This is the lower part of a drone's computer box, 2,000 a year. The datum is the middle of the board's underside, x aft, y right, z up. The board is 120 x 64 x 1.6 mm, with holes at x ±56, y ±28. Screws of 2.2 x 9.5 mm come from below, through it, into the lid. The lid closes at z 14 on a 126 x 70 mm outline with 7 mm corners, and its lip enters 1.75 mm inside. Sockets end 2 mm short of that outline. Left: two small aerial jacks at x 24 and 35, z 4.1. Aft: two USB-C at y -14 and 2, z 4.1, for 12.35 x 6.5 mm plugs. Right, at z 5.6: plugs that need 6.6 x 5.3 mm holes at x -12 and 4, and a round one that needs a 9.6 mm hole at x 20. The board gives off 5 W, mostly from a heat sink at x -44 to -12. Expect sun and dust.

Openings in three walls and bosses in the floor make this a moulding. ASA stands the sun. The walls are 1.6 mm with 1 degree of draft, and a slide forms the openings in each of the three walls.

The tub is 20 mm deep. Four bosses lift the board 6 mm. Each is hollowed 4.4 mm from below, so the screw heads are sunk and only 1.6 mm of plastic lies under the board. With the board's own 1.6 mm, that leaves 6.3 mm of the 9.5 mm screw for the lid.

The left wall has 20 slots of 2.2 x 8 mm, about 350 mm² of vent; nine of them are beside the heat sink, and the rest run on ahead and aft of it. Whether that is enough for 5 W is to be tested. The rear windows are 13 x 7.2 mm, so a plug's body passes in to its socket. The holes on the right are filled by their plugs, which keeps dust out there. It still comes in by the slots, and by the jack holes and rear windows while they are empty, so the heat sink needs blowing clean in service. A shallow recess in the underside takes the label.

The part in CadQuery (millimetres):

```python
"""Box tub. Its underside is on z = 0, so the brief's datum, the board's underside, is at z = 6."""

import cadquery as cq

DRAFT = 1
BOARD_T = 1.6
BOX = (126, 70, 24)
BOX_LID_H = 4
BOX_WALL = 1.6
BOX_SCREWS, BOX_BOARD_Z = [(x, y) for x in (-56, 56) for y in (-28, 28)], 6
BOX_JACKS, BOX_USB, BOX_SOCKET_Z = (24, 35), (-14, 2), BOX_BOARD_Z + BOARD_T + 2.5  # MMCX jacks at the left, USB-C sockets at the rear
BOX_PORTS, BOX_PORT_Z = {"supply": -12, "link": 4, "aerial": 20}, BOX_BOARD_Z + BOARD_T + 4  # the aircraft's own leads plug in at the right


def pegs(d, z0, z1):
    """Drafted bosses or core pins at the screws, d across at z0 and narrower at z1."""
    return (
        cq.Workplane("XY", origin=(0, 0, z0))
        .pushPoints(BOX_SCREWS)
        .circle(d / 2)
        .extrude(z1 - z0, taper=DRAFT)
    )


def box_plan(inset, z):
    plan = cq.Sketch().rect(BOX[0] - 2 * inset, BOX[1] - 2 * inset).vertices().fillet(7 - inset)
    return cq.Workplane("XY", origin=(0, 0, z)).placeSketch(plan)


def box_side_openings():
    """The grille and two jack holes in the left wall."""
    wall = (0, -BOX[1] / 2, 0)
    grille = (
        cq.Workplane("XZ", origin=wall)
        .center(-18, 13)
        .rarray(3.6, 1, 20, 1)
        .rect(2.2, 8)
        .extrude(-BOX_WALL - 0.6)
    )
    jacks = (
        cq.Workplane("XZ", origin=wall)
        .pushPoints([(x, BOX_SOCKET_Z) for x in BOX_JACKS])
        .circle(3.25)
        .extrude(-BOX_WALL - 0.6)
    )
    return grille.union(jacks)


def box_end_openings():
    """Two windows in the rear wall, which pass a USB-C plug's 12.35 x 6.5 overmould."""
    return (
        cq.Workplane("YZ", origin=(BOX[0] / 2, 0, 0))
        .pushPoints([(y, BOX_SOCKET_Z) for y in BOX_USB])
        .rect(13, 7.2)
        .extrude(-BOX_WALL - 0.6)
        .edges("|X")
        .fillet(1.5)
    )


def box_port_openings():
    """Three holes in the right wall, each filled by its plug."""
    wall = (0, BOX[1] / 2, 0)
    leads = (
        cq.Workplane("XZ", origin=wall)
        .pushPoints([(BOX_PORTS["supply"], BOX_PORT_Z), (BOX_PORTS["link"], BOX_PORT_Z)])
        .rect(6.6, 5.3)
        .extrude(BOX_WALL + 0.6)
        .edges("|Y")
        .fillet(0.4)
    )
    aerial = (
        cq.Workplane("XZ", origin=wall)
        .pushPoints([(BOX_PORTS["aerial"], BOX_PORT_Z)])
        .circle(4.8)
        .extrude(BOX_WALL + 0.6)
    )
    return leads.union(aerial)


def tub_room():
    depth = BOX[2] - BOX_LID_H
    return (
        box_plan(BOX_WALL, depth)
        .extrude(BOX_WALL - depth, taper=DRAFT)
        .faces("<Z")
        .edges()
        .fillet(1.4)
    )


def make_box_tub():
    depth = BOX[2] - BOX_LID_H
    tub = (
        box_plan(0, depth)
        .extrude(-depth, taper=DRAFT)
        .faces("<Z")
        .edges()
        .fillet(3)
        .cut(tub_room())
        .union(pegs(7.6, 1, BOX_BOARD_Z))
        .cut(pegs(4.8, 0, BOX_BOARD_Z - BOX_WALL))
        .cut(cq.Workplane("XY").pushPoints(BOX_SCREWS).circle(1.25).extrude(depth))
        .cut(box_plan(4, 0).extrude(0.25))  # the floor's panel
        .cut(cq.Workplane("XY").box(13, 48, 1).translate((45, 0, 0)))  # the label's recess
    )
    for openings in (box_side_openings, box_end_openings, box_port_openings):
        tub = tub.cut(openings())
    return tub


result = make_box_tub()
```
